- Job: gives a 3 mm steel floor plate a firm threaded seat for one swivel castor of a 65 kg indoor robot.
- Below: the castor's top plate, 77 x 67 and 2.5 thick, with four holes for M8 on 61.5 x 51.5 about the centre. The M8 x 12 screws come from below, so 9.5 mm of each reaches past the castor's plate.
- Above: the flat floor plate, with 9 mm clearance holes on the same pattern.
- Load: about 500 N upward when the robot, with 30 kg on it, rocks onto the two castors of one side.
- Wet-mopped floors.
- 1,200 a year.

The floor plate is too thin to hold an M8 thread, so the pad supplies the depth. It is mild steel S235, which welds to the floor plate, laser-cut and then drilled and tapped.

At 12 mm thick it takes all 9.5 mm of each screw, more than one thread diameter, and the tip stays inside the pad. The outline of 86 x 76 stands 4.5 mm outside the castor's plate all round. It leaves 8 mm of metal outside each M8 hole, with corners of R8.

A 44 mm hole in the middle takes out 0.14 kg. It stays 14 mm clear of the threads, so it costs them no support. The coating has to be masked at the threads.

The part in build123d (millimetres):

```python
"""Castor pad."""

from build123d import *

SIDES = (-1, 1)  # the two ways from the middle, along x and along y
CASTOR_PITCH = (61.5, 51.5)
PAD, PAD_T, PAD_HOLE = (86, 76), 12, 44


def grid(x, y, dx, dy):
    return [(x + i * dx / 2, y + j * dy / 2) for i in SIDES for j in SIDES]


def drill(d, places, reach=60):
    """Holes in the part being built, reaching to both sides of each place."""
    with Locations(*places):
        Cylinder(d / 2, 2 * reach, mode=Mode.SUBTRACT)


def plate(size, r, t, *holes):
    """A plate with round corners on z = 0. holes: (diameter, places)."""
    with BuildPart() as part:
        with BuildSketch():
            RectangleRounded(*size, r)
        extrude(amount=t)
        for d, places in holes:
            drill(d, places)
    return part.part


result = plate(PAD, 8, PAD_T, (8, grid(0, 0, *CASTOR_PITCH)), (PAD_HOLE, [(0, 0)]))
```
